The plastic hood over a drone's electronics comes off before and after many flights, without tools. Four of these hold it down.

At each place an M5 stud ends 11 mm above the post that supports the hood from below. The hood's skin is 2 mm thick, with a 6.6 mm hole. On it lies a rubber washer, 13 mm outside and 1.5 thick, which should be squeezed to 1.2. So 7.8 mm of stud stands above the washer, with a 0.6 mm lead at its tip.

Rain must not get in along the thread. Air flow over the hood pulls with about 20 N at each place. Cold fingers have to turn the part. Nothing stands close by. We use 400 a year.

To keep rain off the thread the nut is closed on top, so its bore must be deeper than the stud is long. It is 11.5 mm deep against 7.8 mm of stud: the stud never bottoms, and the washer alone decides how tight the hood is. About 7 mm of M5 is engaged, far more than 20 N needs.

The diameter is 14 mm, which covers the 13 mm washer whole and presses it evenly without a separate metal washer. The height is also 14 mm: the bore plus a 2.5 mm top, and enough to hold between finger and thumb. Both rims are chamfered. On a smooth side cold or wet fingers would slip as the rubber washer drags, so there is a straight knurl of 1 mm pitch, 0.4 mm deep, over the whole 12.5 mm between the chamfers. It is rolled in while the nut is still on the bar. The side is first turned to 13.7 mm, and rolling raises the crests to 14.

It is turned from 6061 bar, knurled, tapped and parted off, then turned round in a soft collet, which spares the knurl, to finish the top. Anodising protects it outdoors.

The part in CadQuery (millimetres):

```python
"""Thumb nut."""

import cadquery as cq

THUMB_D = 14
THUMB_H = 14
THUMB_TOP = 2.5
KNURL_GROOVES = 44  # a straight knurl of 1 mm pitch
KNURL_DEPTH = 0.4  # less than either chamfer, so that the grooves run out in them

nut = (
    cq.Workplane("XZ")
    .polyline([
        (2.5, 0),
        (THUMB_D / 2 - 0.5, 0),
        (THUMB_D / 2, 0.5),
        (THUMB_D / 2, THUMB_H - 1),
        (THUMB_D / 2 - 1, THUMB_H),
        (0, THUMB_H),
        (0, THUMB_H - THUMB_TOP),
        (2.5, THUMB_H - THUMB_TOP),
    ])
    .close()
    .revolve(360, (0, 0, 0), (0, 1, 0))
)

# squares on their corners cut the knurl's 90 degree grooves
grooves = (
    cq.Workplane("XY")
    .polarArray(THUMB_D / 2, 180 / KNURL_GROOVES, 360, KNURL_GROOVES)
    .polygon(4, 2 * KNURL_DEPTH)
    .extrude(THUMB_H)
)

result = nut.cut(grooves)
```
